- Joins a drone's landing leg to its skid.
- Datum: the point where the two tubes' axes cross, at right angles.
- Skid: 16 mm tube, running through.
- Leg: 10 mm steel tube with a 0.8 mm wall. It stands on the skid, its end 8 mm from the datum, and leans 24 degrees inward from the vertical.
- Ground: 12.5 mm below the skid's axis. Nothing may touch it.
- Load at a hard landing: 225 N up through the joint, and a bending moment estimated at up to 28 N m where the leg enters.
- Wet grass and grit.
- 800 a year, the same part at all four corners.

Two crossing bores in a thin, blended body would turn most of a milled blank into chips. At 800 a year I cast it by lost wax in A356, treat it to T6, and finish the bores.

The barrel is 20 mm across and 28 mm long, which keeps it 2.5 mm off the ground. Both bores leave 0.15 mm a side for epoxy. The leg's bore runs right through the neck, so the leg bears on the skid and is glued over about 25 mm.

The neck tapers to 13.6 mm at its mouth, 33 mm up. There the casting takes about 61 percent of the moment by stiffness and the steel inside it the rest: 0.61 x 28 N m over 166 mm³ is about 100 MPa, against a yield near 180 MPa. A 2 mm blend eases the neck into the barrel. A small flat on the inner side seats a 3 mm rivet, clear of the ground.

CAD program (CadQuery, mm):

```python
"""Tee."""

import cadquery as cq

BOND = 0.15  # epoxy line, a side
LEAD_IN = 0.5
SKID_D = 16
BOW_D = 10
TEE_D, TEE_L, TEE_H, TEE_NECK, TEE_BLEND = 20, 28, 33, (16, 13.6), 2  # the neck at the skid's axis and at its mouth; the strut goes through it and stands on the skid
TEE_BORES = (SKID_D + 2 * BOND, BOW_D + 2 * BOND)
RIVET_HOLE = 3.1
RIVET_HEAD = 6.3
TEE_SEAT = 10.3


def tee_body():
    """The skid runs along y, the strut comes down along z, and the rivet comes from +x."""
    neck = cq.Solid.makeCone(TEE_NECK[0] / 2, TEE_NECK[1] / 2, TEE_H)
    seat = cq.Workplane("YZ").circle(RIVET_HEAD / 2 + 0.4).extrude(TEE_SEAT)  # flat for the rivet's head
    return (
        cq.Workplane(cq.Plane(origin=(0, -TEE_L / 2, 0), xDir=(0, 0, -1), normal=(0, 1, 0)))
        .circle(TEE_D / 2)
        .extrude(TEE_L)
        .edges("%CIRCLE")
        .chamfer(0.6)
        .union(cq.Workplane(obj=neck))
        .edges("not (%CIRCLE or %LINE)")
        .fillet(TEE_BLEND)
        .union(seat)
    )


result = (
    tee_body()
    .cut(cq.Workplane("XZ").circle(TEE_BORES[0] / 2).extrude(TEE_L / 2, both=True))
    .faces(">Z")
    .workplane(origin=(0, 0, TEE_H))
    .cskHole(TEE_BORES[1], TEE_BORES[1] + 2 * LEAD_IN, 90, depth=TEE_H)
    .cut(cq.Workplane("YZ").circle(RIVET_HOLE / 2).extrude(TEE_D))
)
```
